A planting beak opens in the soil about 600 times an hour. One of its jaws needs a pivot through the collar that carries it. All distances are from the collar's middle, along the pivot.

Requirements:
1. The collar is solid plastic out to 18.5 mm on each side, with a 4.3 mm hole right through.
2. The jaw has a cheek on each side, from 19 to 20.5 mm, with a 4.2 mm hole.
3. The jaw swings 17 degrees and must stay free.
4. Up to 180 N acts across the pivot, nearly all of it at one cheek.
5. It works in wet soil and fertiliser.
6. A grower must be able to change a jaw on site with hand tools.
7. Forty are needed a year.

The holes call for a 4 mm pin, which leaves 0.2 mm of play in the cheeks for grit and swing. The load acts at the middle of a cheek, 1.25 mm outside the collar, so bending is 180 x 1.25 / 6.28 mm³ = 36 MPa. That is low for 304, which also stands the wet soil without a coat that would wear off.

I turn it from bright bar. Each end has a groove, 3.2 mm at its root and 0.7 mm wide, for a snap-on clip, so the pin comes out without a press. The grooves start 20.75 mm from the middle, 0.25 mm outside the cheeks, and the clips can't pinch the jaw. Another 1.8 mm, chamfer included, stands behind each groove to hold its clip. That makes the pin 46.5 mm long. Chamfers of 0.4 mm help it find the far cheek.

The model, in build123d:

```python
"""Inner hinge pin."""

from build123d import *

BOTH = (-1, 1)
LEAD_IN = 0.4
HINGE_D = 4
HINGE_TAIL = 2.5
COLLAR_Y = 18.5
JAW_T = 1.5
JAW_PLAY = 0.5


def outline(points):
    """A sketch through corners (x, y) or (x, y, radius)."""
    with BuildSketch(mode=Mode.PRIVATE) as face:
        Polygon(*[p[:2] for p in points], align=None)
        for r in sorted({p[2] for p in points if len(p) > 2 and p[2]}):
            corners = [Vector(p[:2]) for p in points if len(p) > 2 and p[2] == r]
            fillet([v for v in face.vertices() if any((Vector(v) - c).length < 1e-6 for c in corners)], r)
    return face.sketch


def turned(points, mode=Mode.ADD):
    """Revolves corners (radius, z) about Z."""
    revolve(Plane.XZ * outline(points), Axis.Z, mode=mode)


JAW_INSIDE = {-1: COLLAR_Y + JAW_PLAY, 1: COLLAR_Y + 2 * JAW_PLAY + JAW_T}  # half the width between the cheeks
HINGE_HALF = {s: JAW_INSIDE[s] + JAW_T + 0.25 for s in BOTH}  # from the middle of a pin to its grooves
CLIP_GROOVE = (3.2, 0.7)  # for a clip DIN 6799 3.2
s = -1

r, c, (root, wide) = HINGE_D / 2, LEAD_IN, CLIP_GROOVE
z, end = HINGE_HALF[s], HINGE_HALF[s] + HINGE_TAIL
half = [(r, z), (root / 2, z), (root / 2, z + wide), (r, z + wide), (r, end - c), (r - c, end), (0, end)]
with BuildPart() as part:
    turned(half + [(a, -b) for a, b in half[::-1]])

result = part.part
```
